- A valve stem is sealed by a packing under four disc springs. This part screws down on the springs and holds them pressed with 2 kN.
- Depths are measured down from the top of the valve's mounting pad.
- Thread in the body: M36 × 1.5, from 1.5 to 14.1 mm. Below it the bore narrows to 34.5 mm, and from 16.6 mm to 33 mm.
- Springs: the top one must sit at 18.6 mm. It is 32.8 mm across and bears on its outer edge.
- Stem: 24.7 mm across, turning 90°, and standing out above the pad. It has its own bearing and must not rub here.
- A leak drain crosses the pad down to 1.5 mm; stay below it.
- The fitter's tool can come only from above, round the stem.
- 0 to 100 °C, wet. 3,000 a year.

The springs lie 4.5 mm below the end of the thread, so the part needs a plain nose under its threaded head. I turn both from 304 stainless bar, which stands the wet.

The nose is 32.8 mm across and 6.5 mm long. It reaches the top spring's outer edge, where that spring bears, and fits the 33 mm bore. Nearly 3 mm of travel remains before the head would meet the end of the thread, so the springs set the position and not a shoulder.

The head carries about 8 mm of M36 × 1.5, ample for 2 kN. With 16 mm overall, its top ends 2.6 mm below the pad, clear of the drain.

The 25.5 mm bore leaves 0.4 mm round the stem.

A hexagon has no room inside the threaded bore. A slot across the top, 5 mm wide and 2.5 mm deep, takes a tubular key that passes over the stem.

The model, in build123d:

```python
"""Gland. z runs up from the nose's end face, which sits on the top spring, 18.6 mm below the top of the pad."""

from math import radians, tan
from build123d import *

STEM_D = 25
PACKING_D = 33
GLAND_THREAD = 36
GLAND_H = 16
GLAND_NOSE = 6.5
GLAND_SLOT = (5, 2.5)
CUT = Mode.SUBTRACT


def figure(points):
    """A face through corners (u, v) or (u, v, radius)."""
    with BuildSketch() as s:
        with BuildLine():
            Polyline([p[:2] for p in points], close=True)
        make_face()
        for r in {p[2] for p in points if len(p) == 3}:
            fillet([s.vertices().sort_by_distance((*p[:2], 0))[0] for p in points if p[2:] == (r,)], r)
    face = s.face()
    return face if face.normal_at().Z > 0 else -face


def turned(points, plane=Plane.XY, mode=Mode.ADD):
    """Feature: a half section (r, z) revolved about the plane's z."""
    section = Plane(plane.origin, plane.x_dir, -plane.y_dir).location * figure(points)
    revolve(section, Axis(plane.origin, plane.z_dir), mode=mode)


def prism(shape, z0, z1, plane=Plane.XY, mode=Mode.ADD, draft=0):
    """Feature: a sketch extruded from z0 to z1, narrowing by the draft."""
    for face in shape.faces():
        solid = extrude(face if face.normal_at().Z > 0 else -face, abs(z1 - z0), taper=draft, mode=Mode.PRIVATE)
        add(plane.offset(z0).location * (solid if z1 > z0 else solid.mirror(Plane.XY)), mode=mode)


def rod(d, z0, z1, at=((0, 0),), plane=Plane.XY, mode=Mode.ADD, draft=0):
    """Feature: round bosses from z0 to z1, narrowing by the draft."""
    h = abs(z1 - z0)
    with Locations([plane.location * Pos(u, v, (z0 + z1) / 2) * Rot(0 if z1 > z0 else 180, 0, 0) for u, v in at]):
        if draft:
            Cone(d / 2, d / 2 - h * tan(radians(draft)), h, mode=mode)
        else:
            Cylinder(d / 2, h, mode=mode)


def hole(d, z0, z1, at=((0, 0),), plane=Plane.XY, draft=0):
    rod(d, z0, z1, at, plane, CUT, draft)


def block(u0, u1, v0, v1, z0, z1, r=0, plane=Plane.XY, mode=Mode.ADD, draft=0):
    corners = [(u0, v0), (u1, v0), (u1, v1), (u0, v1)]
    prism(figure([(*c, r) for c in corners] if r else corners), z0, z1, plane, mode, draft)


nose, r = PACKING_D / 2 - 0.1, GLAND_THREAD / 2
with BuildPart() as p:
    turned([(0, 0), (nose, 0), (nose, GLAND_NOSE), (r, GLAND_NOSE + r - nose), (r, GLAND_H), (0, GLAND_H)])
    hole(STEM_D + 0.5, 0, GLAND_H)
    block(-r, r, -GLAND_SLOT[0] / 2, GLAND_SLOT[0] / 2, GLAND_H - GLAND_SLOT[1], GLAND_H, mode=CUT)

result = p.part
```
